A 25 mm pivot pin ends 0.25 mm below the outer face of the 10 mm steel cheek that holds it, and its end must be covered against spray and tied to the cheek. From the pin's axis, the pin has an M8 thread in its centre, the cheek has four M6 through threads at 90° on a 19.5 mm radius, and the cheek's rounded end lies at 45 mm. The joint doesn't move once it is tightened, nothing may stick out of the cheek's inner face, and 1,200 are wanted each year for wet, warm surroundings.

A flat disc does both jobs: four screws hold it on the cheek, and one in the middle ties the pin to it. The pin ends 0.25 mm short, so the disc seats on the cheek and not on the pin. It is turned from C45 bar, drilled, and plated with 12 µm of passivated zinc, for which the clearance holes have room. Blackening would be cheaper, but blackened steel rusts in warm spray once its oil is washed off. At 56 mm diameter it covers the bore and leaves 5.2 mm of metal outside the four 6.6 mm holes, and it stays well inside the cheek's 45 mm end radius. The centre hole is 9 mm for the M8 screw. Thickness is 7 mm: an M6 × 16 screw then has 9 mm of thread in the cheek and ends 1 mm short of its inner face. Both rims have a 0.5 mm chamfer.

The part in CadQuery (millimetres):

```python
"""Pivot cap, of C45 with 12 µm of passivated zinc; sizes are those before plating."""

import cadquery as cq

LEAD_IN = 0.5
CLEAR = {3: 3.4, 4: 4.5, 5: 5.5, 6: 6.6, 8: 9, 10: 11, 12: 13.5, 16: 17.5}

CAP_D, CAP_T = 56, 7
SCREW_R, SCREW_COUNT = 19.5, 4

result = (
    cq.Workplane("XY")
    .circle(CAP_D / 2)
    .circle(CLEAR[8] / 2)
    .extrude(CAP_T)
    .edges("%CIRCLE")
    .chamfer(LEAD_IN)
    .faces(">Z")
    .workplane(origin=(0, 0, CAP_T))
    .polarArray(SCREW_R, 0, 360, SCREW_COUNT)
    .hole(CLEAR[6])
)
```
